All leads enter the dispenser's control box through its rear wall. Datum: the middle of the wall's lower edge. Centres are 54 mm up unless noted.

- Mains inlet, 28 × 48, at x = −185; screws 40 apart
- Fan, 60 square, at −105; screws on a 50 square. No finger may reach it.
- Three connectors, 26 wide, at 10, 110 and 156; heights 22, 30 and 14; screws 37 apart
- USB socket, 13 × 12, at 60, 92 up; screws 29 apart
- Air union, 16 mm thread, at 195; its filter outside has M4 screws 17 above and below
- Lid: two M4 screws at ±148, 95 up

The wall joins side walls at x = ±219 and the floor below. The lid lies 106 mm up. Leads get tugged, about 50 N. One for each of 100 boxes a year.

Nearly everything here is a hole in a flat wall, which is laser work. I cut it from 2 mm 5052-H32, a grade that welds well. It is TIG welded to the floor and side walls and powder coated with them.

The blank is 438 × 106 mm and needs no bends, because the floor and side walls stiffen three of its edges. Each connector has its own two screws, so a 50 N tug goes into the sheet and not into the wiring.

Rectangular cut-outs are 0.4 mm larger than their units, and the union's hole is 16.2 mm. Screw holes are 3.4 mm for M3 and 4.5 mm for M4.

The fan blows through six slots of 4 × 44 mm at 7 mm pitch, too narrow for a finger. They open about 1,035 mm², roughly half of the fan's own passage. That costs some flow but needs no separate guard.

The part in OpenSCAD (millimetres):

```openscad
// Box rear. The origin is on the bench under the middle of the box: the wall's lower edge lies at z = 8, and its outer face at y = 295.

$fn = 96;

CLEARANCE_3 = 3.4;
CLEARANCE_4 = 4.5;
BUTTON_HOLE = 16.2;
SOCKET_W = 26;
SOCKET_SCREWS = [[-18.5, 0], [18.5, 0]];
BOX_D = 590;
BOX_Z = [5, 116];
BOX_T = 2;
BOX_FLOOR_T = 3;
BOX_SEAM = 219;
BOX_FLOOR_Z = BOX_Z[0] + BOX_FLOOR_T;
BOX_WALL_TOP = BOX_Z[1] - BOX_T;
BOX_BACK = BOX_D / 2;

// Positions on the wall are [x, z].
LID_SCREWS = [[-148, 103], [148, 103]];
INLET_AT = [-185, 62];
FAN_AT = [-105, 62];
AIR_AT = [195, 62];
USB_AT = [60, 100];
USB_SCREWS = [[-14.5, 0], [14.5, 0]];
BOX_SOCKETS = [  // centre, height of the socket
    [[10, 62], 22],   // base
    [[110, 62], 30],  // gantry
    [[156, 62], 14],  // air
];
INLET_SCREWS = [[-20, 0], [20, 0]];
FAN_SCREWS = [[-25, -25], [-25, 25], [25, -25], [25, 25]];
FILTER_SCREWS = [[0, -17], [0, 17]];

// A rounded rectangle, or a slot when r is half its width.
module pocket(w, h, r) {
    hull()
        for (x = [r - w / 2, w / 2 - r], y = [r - h / 2, h / 2 - r])
            translate([x, y]) circle(r);
}

module holes(points, d) {
    for (p = points)
        translate(p) circle(d = d);
}

// The panel cut-out of a rectangular connector.
module socket_window(h) {
    pocket(SOCKET_W + 0.4, h + 0.4, 3.5);
    holes(SOCKET_SCREWS, CLEARANCE_3);
}

module wall_profile() {
    difference() {
        translate([-BOX_SEAM, BOX_FLOOR_Z])
            square([2 * BOX_SEAM, BOX_WALL_TOP - BOX_FLOOR_Z]);

        // IEC C14 inlet with fuse and switch
        translate(INLET_AT) {
            pocket(28.4, 48.4, 2);
            holes(INLET_SCREWS, CLEARANCE_3);
        }

        translate(FAN_AT) {
            for (k = [0:5])
                translate([-17.5 + 7 * k, 0]) pocket(4, 44, 2);
            holes(FAN_SCREWS, CLEARANCE_3);
        }

        // USB type B
        translate(USB_AT) {
            pocket(13.4, 12.4, 1);
            holes(USB_SCREWS, CLEARANCE_3);
        }

        translate(AIR_AT) {
            holes(FILTER_SCREWS, CLEARANCE_4);
            circle(d = BUTTON_HOLE);
        }

        holes(LID_SCREWS, CLEARANCE_4);

        for (s = BOX_SOCKETS)
            translate(s[0]) socket_window(s[1]);
    }
}

translate([0, BOX_BACK, 0])
    rotate([90, 0, 0])
        linear_extrude(height = BOX_T)
            wall_profile();
```
